Hoses and leads must travel with a sliding arm without snagging. This part carries them along its top.

- Contents: one 8 mm and one 6 mm air hose, and two 4 mm leads with moulded plugs. They are laid in from above, not threaded through.
- Supports: two level blocks, each 30 mm wide. Measured from the rear block's outer face, they run from 0 to 16 mm and from 315 to 346 mm.
- Fixing points: M3 threads at 12.5 and 330 mm, both 7 mm to the same side of the centre line.
- Parts it slides past, between the supports: the carriage's upright face, 14 mm from the centre line on the side away from the fixing points, and the arm's bearing block, whose top is 2 mm below the tops of the supports.
- Lid, made separately: 26 mm wide, its top 22 mm above the blocks. Its legs are 4.5 mm deep and 23 mm apart inside, with hooks 22 mm apart. It snaps on and off by hand.
- Load: the hoses' own weight and pull. Indoor use.
- Quantity: 200 a year.

Plugs that can't be threaded through call for an open channel, and a straight channel of constant section can be bought by the metre. A length of PVC trunking, sawn to 358 mm and drilled twice, needs no tooling. It overhangs the front block by 12 mm, so the hoses leave beyond it.

The channel is 26 mm wide with 1.5 mm walls. It passes the carriage with 1 mm to spare, so it can't be made wider on that side. Near the top the walls step in, so the lid's legs sit flush with the sides. Each wall ends in a bead, 23.6 mm across the pair. The lid's legs are 23 mm apart, so they spread by 0.3 mm a side and keep gripping, with their hooks below the beads. The mouth between the walls is 20.2 mm wide, enough to lay the hoses in one after another.

Two 3.4 mm holes in the floor take the M3 screws.

CAD program (CadQuery, mm):

```python
"""Duct."""

import cadquery as cq

CLEAR = {2: 2.4, 2.5: 2.9, 3: 3.4, 4: 4.3, 5: 5.5, 6: 6.6}  # ISO 273
FRONT_PLATE_X = -176
REAR_PLATE_X = 139
DUCT_L = 358
DUCT_W = 26
DUCT_H = 22
DUCT_WALL = 1.5
LID_H = 4.5
LID_WALL = 1.2
BARB = 0.5
DUCT_SCREW_Y, FRONT_DUCT_SCREW, REAR_DUCT_SCREW = 7, 15, 12.5


def mirrored(half):
    return half + [(-u, v) for u, v in half[::-1]]


def duct_section():
    """A channel whose walls step in under the lid and end in a bead."""
    side, neck, step, top = DUCT_W / 2, DUCT_W / 2 - LID_WALL - BARB, DUCT_H - LID_H - 0.3, DUCT_H - LID_WALL
    return mirrored([(side, 0), (side, step), (neck, step), (neck, top - 1.6), (neck + BARB, top - 1.6), (neck + BARB, top - 1), (neck, top),
                     (neck - LID_WALL, top), (neck - LID_WALL, step - 1), (side - DUCT_WALL, step - 2), (side - DUCT_WALL, DUCT_WALL)][::-1])


DUCT_SCREW_X = (FRONT_PLATE_X - FRONT_DUCT_SCREW - REAR_PLATE_X, -REAR_DUCT_SCREW)

duct = cq.Workplane("YZ").polyline(duct_section()).close().extrude(-DUCT_L)
screw_holes = (
    cq.Workplane("XY")
    .pushPoints([(x, DUCT_SCREW_Y) for x in DUCT_SCREW_X])
    .circle(CLEAR[3] / 2)
    .extrude(DUCT_WALL)
)

result = duct.cut(screw_holes)
```
